The body of a servo motor, 400 a year, must stay light, shed heat and hold a steel stator against 50 N m, even 70 K over the room. Angles run clockwise from the top, as seen from the front. From its front face, a 139.98 mm pilot enters 7.7 mm; the stator, 142.1 mm across, lies from 23.5 to 77.5 mm, with pockets for 4 mm pins halfway along at 60, 180 and 300 degrees; a 144.1 mm bearing carrier lies from 107 to 112 mm, with a pin notch at 250 degrees; a rear plate's 4 mm spigot must clamp the carrier, so it meets it 0.1 mm before the plate meets the end at 115.9 mm. Both ends take six M5 screws on 152 mm from 40 degrees and a 4 mm dowel at 240; keys must pass to six M6 heads on 165 mm from 25 degrees, every 60, and to three on 168 mm from 60, every 120. On top, 77 mm above the axis and centred at 100.5 mm, sits a 28 mm square connector with M3 screws 22.6 mm apart, power and signal leads and an earth screw.

At 400 a year an extrusion die is affordable and a casting tool isn't, so I extrude 6063-T6 with everything that runs lengthwise: nine flutes for the keys and six open ports, which are tapped M5 at both ends. The bores are then cut in one chucking, stepping up from 140 to 142 to 144 mm, so stator and carrier both go in from the rear onto shoulders. A relief groove lets the stator's sharp rim reach its shoulder.

The stator's 0.1 mm shrink is lost at about the stated temperature, so three pin holes through the flute floors hold it then, at about 240 N each. I don't want a tighter fit: the wall between port and stator is 2.9 mm. The top is flat for the connector. Its M3 threads are blind, since they lie outside its seal, and leads and earth have a hole each beneath it. The outside is 162 mm across and painted, except for the flat under the connector: the earth terminal needs bare metal.

The model, in build123d:

```python
"""Housing, built about z from its front face to its rear; x points up, to the connector.

Angles run from x, clockwise as seen from the front. The AT_ stations count from a plane 22 mm ahead of the front face.
"""

import math
from build123d import *

PITCH = {3: 0.5, 4: 0.7, 5: 0.8, 6: 1.0}
TAP_RUN_OUT = 3  # pitches drilled beyond a blind thread
LEAD = 0.5  # lead-in of bores, pilots and holes
PIN_GRIP = 0.02  # of the pins in the housing's wall
RELIEF_W, RELIEF_DEPTH = 2, 0.4  # room for the stator's sharp rim
FLANGE_BORE = 140
TIE_PCD, TIE_ANGLES = 152, [40 + 60 * k for k in range(6)]
TIE_SIZE = 5
TIE_LENGTH = 25
TIE_SEAT_DEPTH = 9
MOUNT_PCD, MOUNT_ANGLES = 165, [25 + 60 * k for k in range(6)]
JACK_PCD = 168
JACK_ANGLES = [60 + 120 * k for k in range(3)]
DOWEL_D, DOWEL_ANGLE, DOWEL_DEPTH = 4, 240, 8  # clocks flange, shield and rear plate to the housing
SHORT_DOWEL = 12
DOWEL_ROOM = 1
PLATE_DOWEL_OUT = 3
BODY_D, FLAT_HEIGHT = 162, 77
FLUTE_R, FLUTE_CORNER = 7, 1.5  # a flute behind each mounting screw and jacking hole
FLUTES = [(MOUNT_PCD, a) for a in MOUNT_ANGLES] + [(JACK_PCD, a) for a in JACK_ANGLES]
PORT_SLOT, PORT_CORNER = 3, 1.5  # open screw ports
LAMINATIONS = 108
LAMINATION_T = 0.5
STACK = LAMINATIONS * LAMINATION_T
STATOR_SEAT = 142
KEY_ANGLES = JACK_ANGLES
CARRIER_SEAT = 144
CARRIER_BAND = 5
CARRIER_PIN_ANGLE = 250
PLATE_T = 5
PLATE_SPIGOT = 4
PLATE_GAP = 0.1  # the spigot meets the carrier before the plate meets the housing, so the screws clamp the carrier on its shoulder
BASE_H = 10
BASE_HOLES = 22.6
BASE_SIZE = 3
BASE_TAP = 4.25
BASE_RUN_OUT = 1.5
POWER_AT = (1.3, -4.7)
POWER_HOLE = 10
SIGNAL_AT = (4.3, 4.8)
SIGNAL_HOLE = 8
EARTH_AT = (-5.5, 1.3)
EARTH_SIZE = 4
AT_HOUSING = 22
AT_STACK = 45.5
AT_CONNECTOR = 122.5
AT_PLATE = 138
AT_KEY = AT_STACK + STACK / 2
AT_SPIGOT = AT_PLATE - PLATE_SPIGOT
AT_BAND = AT_SPIGOT - CARRIER_BAND
AT_CARRIER_PIN = AT_BAND + CARRIER_BAND / 2
HOUSING_LENGTH = AT_PLATE - PLATE_GAP - AT_HOUSING
FRONT_TAP = TIE_SEAT_DEPTH + TIE_LENGTH - AT_HOUSING + 2
REAR_TAP = TIE_LENGTH - PLATE_T + 2
FRONT_DOWEL_HOLE, REAR_DOWEL_HOLE = DOWEL_DEPTH + DOWEL_ROOM, SHORT_DOWEL - PLATE_DOWEL_OUT + DOWEL_ROOM
HOUSING_PINS = [*[(JACK_PCD / 2 - FLUTE_R, a, AT_KEY) for a in KEY_ANGLES], (BODY_D / 2, CARRIER_PIN_ANGLE, AT_CARRIER_PIN)]  # radius, angle, station
HOUSING_INSIDE = [(FLANGE_BORE, 0, 1), (FLANGE_BORE, AT_STACK - AT_HOUSING), (STATOR_SEAT, AT_STACK - AT_HOUSING),
                  (STATOR_SEAT, AT_BAND - AT_HOUSING, 0.3), (CARRIER_SEAT, AT_BAND - AT_HOUSING), (CARRIER_SEAT, HOUSING_LENGTH, LEAD)]
HOUSING_RELIEF = (STATOR_SEAT + 2 * RELIEF_DEPTH, AT_STACK - AT_HOUSING, RELIEF_W)
UP = (Align.CENTER, Align.CENTER, Align.MIN)
FROM_FRONT, FROM_REAR, INWARD = 0, 180, (0, -90, 0)


def polar(radius, angle):
    return radius * math.cos(math.radians(angle)), radius * math.sin(math.radians(angle))


def corners(profile, inside=False):
    """The profile as (radius, z) points, with its chamfers cut."""
    points = [Vector(c[0] / 2, c[1]) for c in profile]
    face = Vector(1 if inside else -1, 0)
    ends = [points[0] + face, *points, points[-1] + face]
    out = []
    for before, point, after, corner in zip(ends, points, ends[2:], profile):
        out += [point + (other - point).normalized() * corner[2] for other in (before, after)] if len(corner) > 2 else [point]
    return [(p.X, p.Y) for p in out]


def half_section(profile, inside=False):
    """The area between the axis and a profile, to be revolved."""
    points = corners(profile, inside)
    with BuildSketch(Plane.XZ) as section:
        Polygon((0, points[0][1]), *points, (0, points[-1][1]), align=None)
    return section.sketch


def on_circle(pcd, angles, z, side):
    """Places on a bolt circle in the face at z, each looking into the piece."""
    return Locations(*[Location((*polar(pcd / 2, a), z), (side, 0, 0)) for a in angles])


def on_rim(radius, angle, z):
    """A place on a round face, looking to the axis."""
    return Rot(0, 0, angle) * Location((radius, 0, z), INWARD)


def bore(d, depth, lead=0):
    Cylinder(d / 2, depth, align=UP, mode=Mode.SUBTRACT)
    if lead:
        Cone(d / 2 + lead, d / 2, lead, align=UP, mode=Mode.SUBTRACT)


def blind_thread(size, depth, lead=0.3, run_out=TAP_RUN_OUT):
    bore(size - PITCH[size], depth + run_out * PITCH[size])
    bore(size, depth, lead)


def corners_at(sketch, radius):
    return [v for v in sketch.vertices() if abs(math.hypot(v.X, v.Y) - radius) < 0.01 and abs(v.Y) > 0.01]


def body_outline(flat=True, ports=False):
    with BuildSketch() as outline:
        Circle(BODY_D / 2)
        with Locations(*[polar(pcd / 2, a) for pcd, a in FLUTES]):
            Circle(FLUTE_R, mode=Mode.SUBTRACT)
        fillet(corners_at(outline, BODY_D / 2), FLUTE_CORNER)
        if ports:
            with PolarLocations(TIE_PCD / 2, len(TIE_ANGLES), TIE_ANGLES[0]):
                Circle((TIE_SIZE - PITCH[TIE_SIZE]) / 2, mode=Mode.SUBTRACT)
                Rectangle(BODY_D - TIE_PCD, PORT_SLOT, align=(Align.MIN, Align.CENTER), mode=Mode.SUBTRACT)
            mouths = [Vector(polar(BODY_D / 2, a)) for a in TIE_ANGLES]
            fillet([v for v in corners_at(outline, BODY_D / 2) if min((Vector(v) - m).length for m in mouths) < PORT_SLOT], PORT_CORNER)
        if flat:
            with Locations((FLAT_HEIGHT, 0)):
                Rectangle(BODY_D, BODY_D, align=(Align.MIN, Align.CENTER), mode=Mode.SUBTRACT)
    return outline.sketch


with BuildPart() as housing:
    extrude(body_outline(ports=True), HOUSING_LENGTH)
    revolve(half_section(HOUSING_INSIDE, True), Axis.Z, mode=Mode.SUBTRACT)
    with Locations((0, 0, HOUSING_RELIEF[1])):  # lets the stack's sharp rim reach its shoulder
        bore(HOUSING_RELIEF[0], RELIEF_W)
    for z, side, depth, dowel_depth in ((0, FROM_FRONT, FRONT_TAP, FRONT_DOWEL_HOLE), (HOUSING_LENGTH, FROM_REAR, REAR_TAP, REAR_DOWEL_HOLE)):
        with on_circle(TIE_PCD, TIE_ANGLES, z, side):
            bore(TIE_SIZE, depth)
        with on_circle(TIE_PCD, [DOWEL_ANGLE], z, side):
            bore(DOWEL_D, dowel_depth, 0.3)
    with Locations(on_rim(FLAT_HEIGHT, 0, AT_CONNECTOR - AT_HOUSING)):
        for (across, along), d, lead in ((POWER_AT, POWER_HOLE, 0.3), (SIGNAL_AT, SIGNAL_HOLE, 0.3), (EARTH_AT, EARTH_SIZE, 0)):
            with Locations((along, across)):
                bore(d, BASE_H, lead)
        with GridLocations(BASE_HOLES, BASE_HOLES, 2, 2):
            blind_thread(BASE_SIZE, BASE_TAP, 0, BASE_RUN_OUT)
    with Locations(*[on_rim(radius, angle, y - AT_HOUSING) for radius, angle, y in HOUSING_PINS]):  # pins for stator and carrier
        with Locations((0, 0, -LEAD)):
            bore(DOWEL_D - PIN_GRIP, SHORT_DOWEL, LEAD + 0.3)

result = housing.part
```
